Design the pin on which a suspension arm of a warehouse robot rocks, by up to 3 degrees each way.

Datum is the pin's axis and the middle of the arm's boss. The boss holds two lined bushes of 25 mm bore, each 21.5 mm long with its flange. On either side stands a steel seat, 14.5 mm thick, with a 25 mm bore; the seats are 51.4 mm apart. One seat has an M4 thread in its outer face, 17.1 mm from the axis, for a cap screw with a 7 mm head.

The arm puts up to 9 kN on the pin, 32 mm to one side of the middle. All movement must happen in the bushes, not in the seats. There are 13 mm free beyond the seat with the thread, and 6 mm beyond the other. Fitters put it in by hand at the bench and must be able to take it out again. 1,500 a year.

The bushes need a hard, smooth journal, so the pin is turned from 42CrMo4, hardened and ground to 24.96 mm. That leaves 0.04 mm in a 25 mm seat, and it slides in by hand.

The load acts almost in line with one seat, which takes nearly 9 kN, 18 mm from the middle of its bush: 160 Nm on a 25 mm pin is 105 MPa. That bush carries 4.5 + 9 × 32/29.5 = 14 kN, or just under 30 MPa.

The seats and their gap add up to 80.4 mm. A 33 mm head, 3 mm thick, stops the pin at one end. At the other, a groove of 23.9 mm for a standard circlip starts 0.1 mm beyond the seat. The groove lies outside the loaded length, so it weakens nothing. The tip reaches 4.4 mm past the seat.

To keep the pin from turning, the head has a notch 7.2 mm wide, which takes the cap screw's head between its sides. A plain flat 13.5 mm from the axis wouldn't do. The screw's head comes to 13.6 mm, but it is round and would touch the flat near its middle, so 0.1 mm of play would let the pin turn by 6 degrees each way (cos 6.2° = 17/17.1). The arm rocks by only 3, so the pin could rock in its seats. The notch's outer corners stand 12.6 degrees to either side and meet the screw's head at 11.8, which leaves about 0.8 degrees of slack each way; all further movement happens in the bushes. The notch's floor, 13 mm from the axis, stays 0.6 mm clear of the screw, so that a thread slightly out of place doesn't keep the pin out.

CAD program (FreeCAD, mm):

```python
"""Pivot pin."""

import FreeCAD as App
import Part
from FreeCAD import Vector

SHAFT_D = 25
PLAY = 0.04
BUSH_FLANGE_T = 1.5
END_PLAY = 0.2
CLIP_SLOT = 1.3
CLIP_GROOVE = {20: 19, 25: 23.9}
PIN_HEAD_T = 3
PIN_TIP = 3
PIN_HEAD = 4
PIN_NOTCH, PIN_NOTCH_W = 0.5, 7.2  # its floor beyond the pin's radius, and its width
BOSS_L = 48
SEAT_T = 14.5
SEAT_GAP = BOSS_L + 2 * (BUSH_FLANGE_T + END_PLAY)


def turned(profile):
    """A piece that is turned to a profile of (radius, z)."""
    points = [Vector(r, 0, z) for r, z in profile]
    face = Part.Face(Part.makePolygon(points + points[:1]))
    return face.revolve(Vector(0, 0, 0), Vector(0, 0, 1), 360)


PIVOT_GRIP = SEAT_GAP + 2 * SEAT_T


def pin_profile(d, grip):
    """A headed pin with a journal and a circlip groove; the head's underside is at z = 0."""
    r, head, groove, clip = (d - PLAY) / 2, d / 2 + PIN_HEAD, CLIP_GROOVE[d] / 2, grip + 0.1
    end = clip + CLIP_SLOT + PIN_TIP
    return [(0, -PIN_HEAD_T), (head, -PIN_HEAD_T), (head, 0), (r, 0), (r, clip), (groove, clip),
            (groove, clip + CLIP_SLOT), (r, clip + CLIP_SLOT), (r, end - 1), (r - 1, end), (0, end)]


d = SHAFT_D
grip = PIVOT_GRIP

blank = turned(pin_profile(d, grip))
notch = Part.makeBox(PIN_HEAD, PIN_NOTCH_W, PIN_HEAD_T,
                     Vector(d / 2 + PIN_NOTCH, -PIN_NOTCH_W / 2, -PIN_HEAD_T))
pin = blank.cut(notch)  # its sides hold the pin by the cap screw's head

result = pin
Part.show(result)
```
